The eyecups on our binocular twist up for bare eyes and down for spectacles. This is the fixed part that they climb on, two per instrument, 100,000 a year. Stations are mm forward of the lowered cup's face.

It mounts on the eyepiece tube: 28.6 across from 2.5 to 7, M30 x 0.75 to 12, then a 31.95 pilot from 13.3. Its front face, at 16, is the thrust face for a ring under 10 N, and is set at assembly to leave 0.05 of float.

The cup's plastic sleeve has a 35.2 to 35.5 bore and four slanted tracks, which ride on the heads of M1.6 x 3 screws at station 5, 90° apart. It rises 7 mm in 60°. Two opposite sprung ribs in it, of 2 mm radius, should click when down, half way and up: at -18°, 12° and 42° from a screw. Sweat, rain and sunscreen.

The sleeve's bore sets the outside at 35 mm, and the tube's thread the inside, which leaves a 2.5 mm wall. Four tapped M1.6 holes go through it at station 5; seated on the outside, the screws end 0.2 mm short of the tube's nose.

In front of the thread a 32 mm bore slides over the tube's pilot and centres the part. The step behind this bore stays 0.3 mm clear of the tube's, so the part can be screwed up until the ring has its float, then locked with epoxy.

Two ribs and three positions make six flutes, 0.4 mm deep. They run the full length from 2 to 16, because the ribs move 7 mm along the part as the cup rises.

Threads this fine, and a true thrust face, call for metal: aluminium 6061, turned from tube, with flutes milled and holes drilled, then black anodised. The several set-ups are its main cost.

The model, in FreeCAD:

```python
"""Eyecup support."""

import FreeCAD as App
import Part
from FreeCAD import Vector

SUPPORT_REAR = 2
SUPPORT_D = 35
SUPPORT_THREAD = 30
SUPPORT_THREAD_Y = 7
SUPPORT_STEP = 13
RING_REAR = 16
RING_BORE = 32
GUIDE_SCREW_D = 1.6
GUIDE_Y = 5
GUIDES = 4
CUP_TURN = 60
CLICK_D = 4
CLICK_DEPTH = 0.4
CLICK_ANGLE = 12
CLICK_R = (SUPPORT_D + CLICK_D) / 2 - CLICK_DEPTH
CLICKS = [CLICK_ANGLE + k * CUP_TURN / 2 for k in (-1, 0, 1)]  # down, half way and up

ORIGIN = Vector(0, 0, 0)
AXIS = Vector(0, 1, 0)

profile = Part.makePolygon([
    Vector(SUPPORT_D / 2, SUPPORT_REAR, 0),
    Vector(SUPPORT_D / 2, RING_REAR, 0),
    Vector(RING_BORE / 2, RING_REAR, 0),
    Vector(RING_BORE / 2, SUPPORT_STEP, 0),
    Vector(SUPPORT_THREAD / 2, SUPPORT_STEP, 0),
    Vector(SUPPORT_THREAD / 2, SUPPORT_THREAD_Y, 0),
    Vector((SUPPORT_THREAD + 0.2) / 2, SUPPORT_THREAD_Y, 0),
    Vector((SUPPORT_THREAD + 0.2) / 2, SUPPORT_REAR, 0),
    Vector(SUPPORT_D / 2, SUPPORT_REAR, 0),
])
support = Part.Face(profile).revolve(ORIGIN, AXIS, 360)
# the seam goes where a click groove removes it, so it splits no outer face
support = support.rotated(ORIGIN, AXIS, -CLICK_ANGLE)

guide = Part.makeCylinder(GUIDE_SCREW_D / 2, 4, Vector(14, GUIDE_Y, 0), Vector(1, 0, 0))
for k in range(GUIDES):
    support = support.cut(guide.rotated(ORIGIN, AXIS, -k * 360 / GUIDES))

groove = Part.makeCylinder(CLICK_D / 2, RING_REAR - SUPPORT_REAR, Vector(CLICK_R, SUPPORT_REAR, 0), AXIS)
for click in CLICKS:
    for angle in (click, click + 180):
        support = support.cut(groove.rotated(ORIGIN, AXIS, -angle))

result = support
Part.show(result)
```
